A robot's right shoulder is dressed as an orange ball, 106 mm across, in a front and a back half. This is the back half. It has to go on after the arm is mounted and plugged in.

Datum: the ball's centre. The arm runs down from it; "behind" is square to the arm.
- Shoulder shaft: 40 mm across, entering from inboard, square to the arm and aimed at the centre.
- Fixing: a 10 mm square bar across the arm, 31 mm down and 14 mm behind the centre, with two M3 threads right through it, from behind, 7 mm each side of the middle.
- Arm frame: within 42 mm of the centre as far as 24 mm down the arm; from there to the arm cover, within 36 mm of the arm's centre line.
- Arm cover: starts 57 mm down the arm, 91 mm wide.
- Chest: its flat side passes 75 mm inboard of the centre.

It carries no load but touch. 12 a year.

The halves must close round a shaft that is already in place, so the seam runs along the arm and through the shaft's hole. That hole is 42 mm across, 1 mm clear all round. This half stops 0.1 mm short of the middle plane, so the seam closes without forcing.

Resin printing suits 12 painted, double-curved shells a year. The wall is 2.5 mm, so the inside radius of 50.5 mm clears the frame's upper end by over 8 mm.

A plain sphere would end 53 mm down the arm in a closed cap, just where the frame has to pass. From 26.5 mm down the shell therefore turns into a cone, which ends open at 55 mm, 79 mm across and 2 mm short of the arm's cover.

Two 11 mm bosses reach in to the bar. Their 3.4 mm holes widen to 6.5 mm after 12 mm, so M3 × 20 screws sit deep in the ball and enter the bar by 8 mm.

CAD program (build123d, mm):

```python
"""Ball back right."""

import math
from functools import cache
from build123d import *

SIDES = (-1, 1)  # right, left
PY = (0, 1, 0)
PZ = (0, 0, 1)
NZ = (0, 0, -1)
WALL = 2.5
CLEAR = {2.5: 2.9, 3: 3.4, 4: 4.5, 5: 5.5, 6: 6.6, 8: 9, 10: 11}
BALL_R, BALL_MOUTH, BALL_NOTCH = 53, (39.5, 55), (38, 27)  # the notch in front: from along and across the arm
SHAFT_D = 40
BAR = 10
BARS_AT = [(31, -14), (31, 14)]
BALL_SCREWS = 7


def rod(at, way, d, length):
    return Solid.make_cylinder(d / 2, length, Plane(at, z_dir=way))


def cut(*shapes):
    add(list(shapes), mode=Mode.SUBTRACT)


def rectangle(x0, x1, y0, y1, r=0):
    return [(x0, y0, r), (x1, y0, r), (x1, y1, r), (x0, y1, r)]


def outline(points, plane=Plane.XY):
    """A face through corners (u, v) or (u, v, radius)."""
    spots, edges, turns = [Vector(p[0], p[1]) for p in points], [], []
    for k, (p, here) in enumerate(zip(points, spots)):
        back, on = (spots[k - 1] - here).normalized(), (spots[(k + 1) % len(spots)] - here).normalized()
        r, half = p[2] if len(p) > 2 else 0, math.acos(max(-1, back.dot(on))) / 2
        reach = r / math.tan(half)
        turns.append((here + back * reach, here + (back + on).normalized() * (r / math.sin(half) - r) if r else None, here + on * reach))
    for k, (first, middle, last) in enumerate(turns):
        if (turns[k - 1][2] - first).length > 1e-6:
            edges.append(Edge.make_line(turns[k - 1][2], first))
        if middle is not None:
            edges.append(Edge.make_three_point_arc(first, middle, last))
    return plane * Face(Wire(edges))


def across(points, y0, y1):
    """An outline in x, z between two values of y."""
    return Solid.extrude(outline(points, Plane.XZ.offset(-y0)), (0, y1 - y0, 0))


@cache
def ball_half(front):
    """As on the right arm: the seam runs along the arm, and through the hole for the shoulder shaft on +y.
    The origin is the ball's centre; x runs down the arm, y inboard and z to the arm's front, so that behind is -z."""
    def ball(r, mouth, end):
        return Solid.make_sphere(r).rotate(Axis.Y, 90).split(Plane.YZ.offset(r * 0.5), Keep.BOTTOM).fuse(Solid.make_cone(r * math.sqrt(0.75), mouth, end - r * 0.5, Plane.YZ.offset(r * 0.5)))
    (a, b), way = BARS_AT[front], Vector(PZ if front else NZ)
    with BuildPart() as half:
        add(ball(BALL_R, *BALL_MOUTH))
        cut(ball(BALL_R - WALL, BALL_MOUTH[0] - WALL - 0.3, BALL_MOUTH[1] + 1), rod((0, 0, 0), PY, SHAFT_D + 2, 60))
        for s in SIDES:
            foot = Vector(a, s * BALL_SCREWS, b) + way * BAR / 2
            add(rod(foot, way, 11, 40) & ball(BALL_R - 1, BALL_MOUTH[0] - 1, BALL_MOUTH[1]))
            cut(rod(foot, way, CLEAR[3], 40), rod(foot + way * 12, way, 6.5, 30))
        cut(across(rectangle(BALL_NOTCH[0], 70, BALL_NOTCH[1], 70, 3), -60, 60))
        split(bisect_by=Plane.XY.offset(0.1 * way.Z), keep=Keep.TOP if front else Keep.BOTTOM)
    return half.part


result = ball_half(False)
```
